You are designing the carrier that holds a mower's blade motor and slides up and down to set the cutting height. Datum: the motor's axis and its downward mounting face; heights are upward.

- **Motor:** 57 mm across, 76 mm tall, pilot 25 mm, four M4 on a 38 mm circle.
- **Guides:** two upright 8 mm rods, 64 mm behind and 27 mm to each side. Along them, heights 54.5 to 93.5 are free.
- **Lifting nut:** midway between the rods, 18 mm in diameter and 18 long, with a flange under it at height 60.
- **Wiper ring:** 90 mm bore, round the motor axis; it rubs between heights 10 and 46 and keeps water out of the room above.
- **Blade shield:** fixed under the floor at four points on a 74 mm circle.
- **Height pointer:** upright 5 mm pin, 56 mm to the left, foot at 62.

The moving unit weighs 17 N; blade torque peaks at 0.53 N m in cutting and at 2.1 N m for a moment as the motor brakes. Yearly need 10,000.

Below, this must be a closed, round can for the wiper; above, a flange that reaches the rods. Glass-filled nylon, injection moulded, gives both in one piece and stays stiff next to a warm motor.

The can is 92 mm across at its top and tapers by 0.55°, so the wiper always has 0.5 mm or more of squeeze. Its width leaves room round the motor for the four shield bosses, which are blind, so no water comes up their screws. An O-ring groove seals the motor's face.

The weight hangs 64 mm ahead of the rods: 1.1 N m. Sleeves 38 mm long turn that into about 29 N at their ends. Braking the blade adds 2.1 N m / 54 mm = 39 N on each sleeve, spread along its length. The nut sits on the line between them, so lifting adds no sideways tilt, and its flange carries the load from below.

Ribs 2.4 mm thick join can, sleeves and nut seat. Sleeve bores and nut seat are moulded small and reamed in one jig, because moulding shrinkage would spoil their spacing and fit.

The model, in FreeCAD:

```python
"""Motor cup. The screw lifts it midway between its two guide sleeves, so that the slide can't jam.

z = 0 is the blade's edge, 28 below the motor's mounting face; x runs forward from the motor's axis, y to the left.
"""

import math

import FreeCAD as App
import Part
from FreeCAD import Vector

WALL = 3.5
SMALL_COVE = 1.3
ROOT_R = 1
SIDES = (-1, 1)  # right, left
PILOTS = {2.9: (2.35, 6.2), 3.5: (2.85, 7.4), 4.2: (3.45, 8.8)}  # thread-forming screw: pilot hole, boss
BLADE_X = 170
SHIELD_PCD = 74
CUP_Z = 24.5
CUTTER_Z = 28
CUP_TOP = 88
CUP_D = 92
SLEEVE = (83, 121)
CUTTER_PCD = 38
CUTTER_PILOT = 25
CUTTER_SEAL = 48
ROD_Y = 27
ROD_D = 8
SCREW_X = 106
NUT_D = 18
NUT_L = 18
POINTER_Y = 56
POINTER_Z = CUP_TOP + 2
POINTER_D = 5
AXIS = Vector(0, 0, 1)


def tan(degrees):
    return math.tan(math.radians(degrees))


def circle_of(diameter, count=4, start=45):
    return [(diameter / 2 * math.cos(math.radians(start + 360 * k / count)), diameter / 2 * math.sin(math.radians(start + 360 * k / count))) for k in range(count)]


def placed(shape, points):
    """A copy of the shape at each point (x, y)."""
    return [shape.translated(Vector(x, y, 0)) for x, y in points]


def profile(points):
    """A half section (radius, z), revolved about z."""
    wire = Part.makePolygon([Vector(r, 0, z) for r, z in points + points[:1]])
    return Part.Face(wire).revolve(Vector(0, 0, 0), AXIS, 360)


def bore(d, z0, z1, draft=0.0):
    """A hole, d across at z0, that narrows by the draft toward z1."""
    length, base, way = abs(z1 - z0), Vector(0, 0, z0), Vector(0, 0, math.copysign(1, z1 - z0))
    if draft:
        return Part.makeCone(d / 2, d / 2 - length * tan(draft), length, base, way)
    return Part.makeCylinder(d / 2, length, base, way)


def cove(foot, flank):
    """The arc that leaves a level face at foot and ends at flank."""
    chord = flank - foot
    radius = chord.Length ** 2 / (2 * abs(chord.z))
    centre = foot + Vector(0, 0, math.copysign(radius, chord.z))
    middle = centre + (foot + chord * 0.5 - centre).normalize() * radius
    return Part.Arc(foot, middle, flank).toShape()


def rib(length, width, z0, z1, draft=0.55):
    """A rib along x, length by width at z0, that narrows by the draft toward z1, with round roots."""
    x, w, root = -length / 2, width / 2, ROOT_R * tan(45 - draft / 2)
    feet = [Vector(x, side * (w + root), z0) for side in SIDES]
    flanks = [Vector(x, side * (w - root * tan(draft)), z0 + root) for side in SIDES]
    tops = [Vector(x, side * (w - (z1 - z0) * tan(draft)), z1) for side in SIDES]
    section = Part.Wire([
        cove(feet[0], flanks[0]),
        Part.makeLine(flanks[0], tops[0]),
        Part.makeLine(tops[0], tops[1]),
        Part.makeLine(tops[1], flanks[1]),
        cove(feet[1], flanks[1]).reversed(),
        Part.makeLine(feet[1], feet[0]),
    ])
    return Part.Face(section).extrude(Vector(length, 0, 0))


def boss(d, z0, z1, draft=0.55, root=SMALL_COVE):
    """A peg with a round root on the face at z0."""
    r, way = d / 2, math.copysign(1, z1 - z0)
    foot = Vector(r + root, 0, z0)
    flank = Vector(r - root * tan(draft), 0, z0 + way * root)
    top = Vector(r - abs(z1 - z0) * tan(draft), 0, z1)
    outline = Part.makePolygon([flank, top, Vector(0, 0, z1), Vector(0, 0, z0), foot])
    section = Part.Wire([cove(foot, flank)] + outline.Edges)
    return Part.Face(section).revolve(Vector(0, 0, 0), AXIS, 360)


def level(shape, z):
    """The edges whose middle lies at height z."""
    return [e for e in shape.Edges if abs(e.CenterOfMass.z - z) < 0.01]


def pilot_hole(screw, z0, z1):
    return bore(PILOTS[screw][0], z0, z1, 0.55)


r, arm = CUP_D / 2, SCREW_X - BLADE_X
lean, lobes, plate = (CUP_TOP - CUP_Z) * tan(0.55), [(arm, way * ROD_Y) for way in SIDES], CUP_TOP + WALL

# plate
bracket = Part.makeBox(8.5 - arm, 2 * ROD_Y + 17, WALL, Vector(arm - 8.5, -ROD_Y - 8.5, CUP_TOP))
bracket = bracket.makeFillet(8.5, [e for e in bracket.Edges if abs(e.CenterOfMass.x - (arm - 8.5)) < 0.01 and abs(e.CenterOfMass.y) > ROD_Y])
cup = Part.makeCylinder(r + 3, WALL, Vector(0, 0, CUP_TOP)).fuse([
    bracket,
    Part.makeCylinder(13, WALL, Vector(arm, 0, CUP_TOP)),
    Part.makeBox(13, POINTER_Y, WALL, Vector(-6.5, 0, CUP_TOP)),
    Part.makeCylinder(6.5, WALL, Vector(0, POINTER_Y, CUP_TOP)),
]).removeSplitter()

# cup
cup = cup.fuse(profile([(0, CUP_Z), (r - lean - 1, CUP_Z), (r - lean, CUP_Z + 1.5), (r, CUP_TOP), (0, CUP_TOP)])).removeSplitter()
cup = cup.makeFillet(SMALL_COVE, [e for e in level(cup, CUP_TOP) if abs(e.Length - 2 * math.pi * r) < 0.01])

# bosses
bosses = placed(boss(13.6, plate, SLEEVE[1]), lobes)
bosses += placed(boss(13.6, CUP_TOP, SLEEVE[0]), lobes)
bosses += placed(boss(NUT_D + 5.4, plate, CUP_TOP + NUT_L, root=ROOT_R), [(arm, 0)])
bosses += [boss(CUP_D, plate, CUP_TOP + 10, 1)]
bosses += placed(boss(POINTER_D + 5.5, plate, POINTER_Z + 12, root=ROOT_R), [(0, POINTER_Y)])
for part in bosses:
    cup = cup.fuse(part).removeSplitter()

# ribs, whose ends lie within the bosses
cross_rib = rib(2 * ROD_Y, 2.4, plate, CUP_TOP + 10).rotated(Vector(0, 0, 0), AXIS, 90)
ribs = placed(cross_rib, [(arm, 0)])
ribs += placed(rib(-arm, 2.4, plate, CUP_TOP + 10), [(arm / 2, y) for y in (-ROD_Y, 0, ROD_Y)])
for part in ribs:
    cup = cup.fuse(part).removeSplitter()

# pointer's hole
for hole in (bore(POINTER_D - 0.05, POINTER_Z + 12, POINTER_Z), bore(POINTER_D + 1, POINTER_Z + 12, POINTER_Z + 11.4, 45)):
    cup = cup.cut(hole.translated(Vector(0, POINTER_Y, 0)))

# inside of the cup
cup = cup.cut(bore(CUP_D - 2 * 2.6, CUP_TOP + 10, CUTTER_Z, 0.6)).removeSplitter()
cup = cup.makeFillet(SMALL_COVE, level(cup, CUTTER_Z))

holes = placed(bore(ROD_D + 0.2, *SLEEVE), lobes)
holes += placed(bore(ROD_D + 1.2, SLEEVE[0], SLEEVE[0] + 0.6, 45), lobes)
holes += placed(bore(NUT_D, CUP_TOP, CUP_TOP + NUT_L), [(arm, 0)])
holes += [bore(CUTTER_PILOT + 0.1, CUP_Z, CUTTER_Z)]
inside, deep = CUTTER_SEAL / 2 - 0.25, CUTTER_Z - 1.15  # groove of the O-ring under the motor's flange
holes += [profile([(inside, CUTTER_Z), (inside, deep), (inside + 2, deep), (inside + 2, CUTTER_Z)])]
holes += placed(bore(4.4, CUP_Z, CUTTER_Z), circle_of(CUTTER_PCD, start=0))
for hole in holes:
    cup = cup.cut(hole)

for part in placed(boss(8.6, CUTTER_Z, CUP_Z + 16.5), circle_of(SHIELD_PCD)):
    cup = cup.fuse(part)
cup = cup.removeSplitter()
for hole in placed(pilot_hole(4.2, CUP_Z, CUP_Z + 14.5), circle_of(SHIELD_PCD)):
    cup = cup.cut(hole)

result = cup.removeSplitter()
Part.show(result)
```
